Under the swivel motor's pinion, the robot's gear case has a round hatch, 70 mm across. Please design what closes it. The case offers a flat machined face, 120 mm across and facing down, with six M5 threads, 11 mm deep, evenly spaced on a 104 mm circle round the hatch's centre. One of the threads is on the side nearest the robot's swivel axis, and there the top of the turret's rim lies only 14 mm below the face. Behind it is soft gear grease without pressure, and the joint gets liquid gasket. Outside are oil mist and press-shop dust. Fitters take it off now and then to reach the pinion's end screw. Nothing else loads it. Quantity: 200 a year.

With no pressure behind it, the cover only has to stay flat between its screws, which stand 52 mm apart. A plain plate of 2.28 mm DC01 does that. It needs no forming, so it is laser-cut, tumbled to take off the burr, and painted against the oil mist.

It is almost round and 120 mm across, so it covers the machined face. Round the 70 mm hatch that leaves a 25 mm wide land for the liquid gasket, with 14 mm between the hatch's edge and the screw holes. The six holes are 5.5 mm, which lets M5 screws find the threads easily. An M5 × 12 socket screw then has nearly 10 mm of thread in the case and doesn't reach the bottom of the hole. But nearest the swivel axis it couldn't be undone on the robot: its 5 mm head leaves 6.7 mm above the turret's rim, which is too little for a key, and the screw must drop 9.7 mm to leave its thread. So the cover needs hexagon-head M5 × 8 screws, turned with an open-ended 8 mm spanner. With their 3.5 mm heads they are 11.5 mm long and come out within the 14 mm, and their 5.7 mm of thread in the case is enough for a cover that nothing loads.

The part in CadQuery (millimetres):

```python
"""Pinion cover."""

import cadquery as cq

SHEET = 2.28
CLEARANCE = {3: 3.4, 4: 4.5, 5: 5.5, 6: 6.6, 8: 9, 10: 11, 12: 13.5, 16: 17.5, 20: 22}


def make_pinion_cover():
    return (
        cq.Workplane("XY")
        .box(120, 120, SHEET, centered=(True, True, False))
        .edges("|Z")
        .fillet(59)
        .faces(">Z")
        .workplane(origin=(0, 0, SHEET))
        .polarArray(52, 0, 360, 6)
        .hole(CLEARANCE[5])
    )


result = make_pinion_cover()
```
